Water that leaks inside a wafer dryer runs down a sheet tray, which slopes 10° to the rear. The pan that collects it is only 72 mm wide, so a barrier across the tray must turn all of it into one spout.

- Tray: 3 mm stainless steel 304, 394 mm wide between its side flanges. These stand 19 mm above the floor, and the bends have an inside radius of 3 mm.
- Spout: a channel with an open top, 40 mm wide and 19 high outside, with its lower corners rounded to 4 mm. It starts 24 mm ahead of the tray's rear edge, centred 151 mm to the right of the tray's middle.
- Two open slots reach 16 mm in from the rear edge. No water may get to them. A fixed stud stands in each, and its head, 18 mm across, reaches 20 mm in from the edge.
- The joints to floor, flanges and spout must be watertight.
- Make 120 a year.

A flat strip does this job: 393 mm long, 19 high and 3 thick, standing across the tray. It is as high as the side flanges, so water meets the same height on three sides.

It is laser-cut from the same 3 mm stainless 304 as the tray, so the two weld together evenly. The lower corners are rounded to 3 mm to follow the tray's bends; square corners would hold the strip off the floor and leave a gap to fill.

The spout passes through an opening 40.5 mm wide and 19.5 high, which takes the strip's full height. That alone would cut the strip in two. A bridge 5.5 mm high and 52 long therefore joins both sides above the spout, and the dam can be set and welded as one piece.

The dam has play for folding errors. A strip of 394 mm, exactly as long as the tray is wide inside, would not go into a tray folded 0.5 mm too narrow; at 393 mm it does, with 0.5 mm to spare. An opening of exactly the spout's size would jam in the same way on a spout folded too wide or too high, so it is 0.5 mm larger each way. The welds close these gaps.

The opening's lower corners are square, but the spout's are round. This leaves a three-cornered gap at each side, about 4 mm wide and high, which must be filled with welding wire.

Its front face lies at the spout's start, 24 mm from the tray's edge. With 3 mm of thickness, it ends 5 mm ahead of the slots, but only 1 mm ahead of the stud heads. A weld bead behind it would strike them, so all its seams are welded from the front.

The model, in OpenSCAD:

```openscad
// Tray dam. Seal-welded across the tray, whose face is y = 0; it bridges the spout.

$fn = 96;

TRAY_B = 400;
TRAY_T = 3;
TRAY_RIM = 22;
DAM_H = TRAY_RIM - TRAY_T;
SPOUT_X = 151;
SPOUT_B = 40;
SPOUT_T = 2;
DAM_PLAY = 1;      // on the length, for a tray folded too narrow
SPOUT_PLAY = 0.5;  // on the opening's width and height

eps = 0.01;

// Plate across the tray, its lower corners rounded
module dam() {
    b = TRAY_B - 2 * TRAY_T - DAM_PLAY;
    hull() {
        for (x = [-1, 1])
            translate([x * (b / 2 - TRAY_T), TRAY_T])
                circle(r = TRAY_T);
        translate([-b / 2, TRAY_T])
            square([b, DAM_H - TRAY_T]);
    }
}

module bridge() {
    offset(r = SPOUT_T)
        square([SPOUT_B + 4 * TRAY_T - 2 * SPOUT_T, 4 * TRAY_T - 2 * SPOUT_T], center = true);
}

module outline() {
    difference() {
        union() {
            dam();
            translate([SPOUT_X, DAM_H])
                bridge();
        }
        // Spout opening
        translate([SPOUT_X - (SPOUT_B + SPOUT_PLAY) / 2, -eps])
            square([SPOUT_B + SPOUT_PLAY, DAM_H + SPOUT_PLAY + eps]);
    }
}

translate([0, 0, -TRAY_T])
    linear_extrude(height = TRAY_T)
        outline();
```
